- Job: bend and straighten a paralysed finger at the knuckle by air alone, from the back of the hand.
- Datum, the knuckle's axis: the air line runs 20.5 mm above it. The folded length starts 10.4 mm behind the axis and ends 10.4 mm ahead of it, measured along each bone.
- Motion: 0 to 75 deg. The hand rests at 27 deg.
- Air: +50 kPa to bend, -40 kPa to straighten, 60 kPa at the relief.
- Torque: 0.095 N m at 50 kPa with the finger straight.
- Ends: a round LDPE spigot at each, 8.2 mm in diameter and 2 mm long, to be joined for good.
- Room: the cloth lies 8 mm below the air line, and the next finger's line is about 22 mm to the side. The cloth can hold the part down at two places, a third of the way from each end.
- 1,600 a year.

The geometry sets the stroke: 20.7 mm long when straight, 30 mm at rest and 44.5 mm at 75 degrees. A part that more than doubles its length needs thin, deep folds. Blow-moulded LDPE gives them, and it fuses to the LDPE spigots.

It is moulded at the resting bend, 27 degrees over 30 mm, so the air stretches or shuts it from there. Twelve folds at 2.5 mm have crests 1.5 mm wide. Shut, they take 18 mm, so they let the finger come straight.

Crests of 16 mm just reach the cloth. With 10 mm roots the mean inside diameter is 12.6 mm, or 125 mm². At 50 kPa that is 6.2 N, and 6.2 × 20.5 = 127 N mm on a straight finger, before the folds take or add their share.

The grooves are 0.8 mm wide, so a thread can sit in the fourth from each end and stop the part buckling sideways. The wall is 0.22 mm at the least. The necks are 9 mm outside, 8.2 mm inside and 2 mm long.

The part in build123d (millimetres):

```python
"""Knuckle bellows. The origin is on the air line at the first fold, 20.5 above the knuckle's axis and 10.4 behind it;
there y runs along the bone toward the fingertip, and z up from the back of the hand."""

from collections import namedtuple
from math import asin, atan2, cos, degrees, pi, radians, sin
from build123d import *

CREST_D, NECK_D = 16, 9
WALL, NECK_BORE, NECK_L = 0.22, 8.2, 2          # the least wall; it is blown to a mean of 0.25


class Bellows(namedtuple("Bellows", "folds pitch bend root crest back groove tie")):
    """root: the diameter in the grooves; crest, back: a crest's width on the inside and on the outside of the bend; groove: its width outside;
    tie: the groove, counted from each end, that is tied down."""
    span = property(lambda self: self.folds * self.pitch)
    radius = property(lambda self: self.span / radians(self.bend))


BELLOWS = {"Knuckle bellows": Bellows(12, 2.5, 27, 10, 1.5, 1.5, 0.8, 4),
           "Finger bellows": Bellows(21, 1.8, 25, 12, 1.3, 1.55, 0.35, 7),
           "Tip bellows": Bellows(18, 1.8, 45, 12, 1.12, 1.25, 0.35, 6),
           "End bellows": Bellows(10, 2.3, 50, 10.5, 1, 1, 0.35, 3)}


def heading(angle):
    return Vector(cos(radians(angle)), sin(radians(angle)))


def curve(*points):
    return Edge.make_line(*points) if len(points) == 2 else Edge.make_spline([Vector(p) for p in points])


def along(bellows, distance):
    """The place on a bellows' centre line, measured from its first fold."""
    run = min(max(distance, 0), bellows.span)
    return Pos(0, 0, -bellows.radius) * Rot(-bellows.bend * run / bellows.span, 0, 0) * Pos(0, distance - run, bellows.radius)


def wall_line(bellows, side, face):
    """Points along the top (1) or the bottom (-1) of a bellows' outer (1) or inner (-1) face, from neck to neck. Three lie on the
    arc of each crest and groove. The grooves are alike all round, and the straight flanks between the arcs fan with the bend."""
    def centre(distance, radius):
        spot = (along(bellows, distance) * Pos(0, 0, side * radius)).position
        return Vector(spot.Y, side * spot.Z)

    neck, inset = (NECK_D / 2, 0) if face > 0 else (NECK_BORE / 2, WALL)
    width = bellows.back if side > 0 else bellows.crest
    crest = ((CREST_D - width) / 2, width / 2 - inset)
    groove = ((bellows.root + bellows.groove) / 2, -bellows.groove / 2 - inset)
    throat = (neck - groove[1], groove[1])
    arcs = [(centre(i * bellows.pitch / 2, middle), radius) for i, (middle, radius) in enumerate([throat, *[crest, groove] * (bellows.folds - 1), crest, throat])]
    flanks = [atan2((b - a).Y, (b - a).X) - asin((near - far) / (b - a).length) for (a, near), (b, far) in zip(arcs, arcs[1:])]
    ways = [0, *map(degrees, flanks), -side * bellows.bend]
    points = [middle + heading(way + 90) * radius for (middle, radius), into, out in zip(arcs, ways, ways[1:]) for way in (into, (into + out) / 2, out)]
    return [Vector(0, p.X, side * p.Y) for p in (centre(-NECK_L, neck), *points, centre(bellows.span + NECK_L, neck))]


def bellows_skin(name, face):
    """One face of a bellows, and its two rims. It is lofted from the top line round to the bottom line, and mirrored."""
    top, bottom = (wall_line(BELLOWS[name], side, face) for side in (1, -1))
    ribs = [[(a + b + (a - b) * cos(pi * i / 8) + Vector((a - b).length * sin(pi * i / 8), 0, 0)) / 2 for a, b in zip(top, bottom)] for i in range(9)]
    edges = lambda rib: [curve(*rib[:2]), *(edge for k in range(1, len(rib) - 1, 3) for edge in (Edge.make_three_point_arc(*rib[k:k + 3]), curve(*rib[k + 2:k + 4])))]
    half = [Shell.make_loft([Wire([edge]) for edge in row]).face() for row in zip(*map(edges, ribs))]
    rims = [half[end].edges().sort_by_distance(ribs[4][end])[0] for end in (0, -1)]
    return half + [patch.mirror(Plane.YZ) for patch in half], [Wire([rim, rim.mirror(Plane.YZ)]) for rim in rims]


name = "Knuckle bellows"

(outside, outer_rims), (inside, inner_rims) = bellows_skin(name, 1), bellows_skin(name, -1)
solid = Solid(Shell(outside + inside + [Face(outer, [inner]) for outer, inner in zip(outer_rims, inner_rims)])).fix()
with BuildPart() as part:
    add(solid, clean=False)

result = part.part
```
